Please design the member that ties the front and rear corner posts together at floor level, one on each side of a low transport vehicle.

The posts are 25 mm square, with centres 504 mm apart. The member lies on a 3 mm steel floor plate that is only 26.5 mm wide beside the drive opening, so it has to stiffen that strip. A blow on the end bumper comes in along its length; use 5 kN. The batteries add only some 50 N near each end.

A sheet skirt is screwed up from below with M5 x 8 screws through a 2 mm flange, at mid-length and 190 mm to either side. These screws are undone for some repairs, and no nut can be reached. Quantity: 300 a year.

Between the posts' faces there are 504 − 25 = 479 mm, and that is the saw length. I take 25 x 25 x 2 mm square tube in S235: it covers nearly all of the 26.5 mm strip and butts squarely on the posts.

Lengthwise the section has about 180 mm², or 170 mm² at a screw hole, so 5 kN gives roughly 29 MPa. Buckling over 479 mm is far off, at over 100 kN.

The skirt screws decide the rest. After the flange an M5 x 8 has 6 mm left. The floor plate alone offers 3 mm of thread, so the tube's lower wall joins in: three M5 holes, at the middle and ±190 mm, are tapped through plate and wall together after welding. That makes 5 mm of thread, one diameter, with no loose nut. The same holes vent the tube while it is welded.

The model, in CadQuery:

```python
"""Lower rail, drawn upright: its length runs along z, with mid-length at z = 0, and the drilled +x wall lies down on the floor plate."""

import cadquery as cq

SKIRT_SCREW_Y = (-190, 0, 190)
TUBE, TUBE_WALL, TUBE_R = 25, 2, 3
FRAME_Y = 252
RAIL_L = 2 * FRAME_Y - TUBE


def make_tube(length):
    bore = (
        cq.Workplane("XY")
        .box(TUBE - 2 * TUBE_WALL, TUBE - 2 * TUBE_WALL, length)
        .edges("|Z")
        .fillet(TUBE_R - TUBE_WALL)
    )
    return cq.Workplane("XY").box(TUBE, TUBE, length).edges("|Z").fillet(TUBE_R).cut(bore)


length = RAIL_L
places = SKIRT_SCREW_Y
d = 5

blank = make_tube(length)
holes = cq.Workplane("YZ").pushPoints([(0, z) for z in places]).circle(d / 2).extrude(TUBE)

result = blank.cut(holes)
```
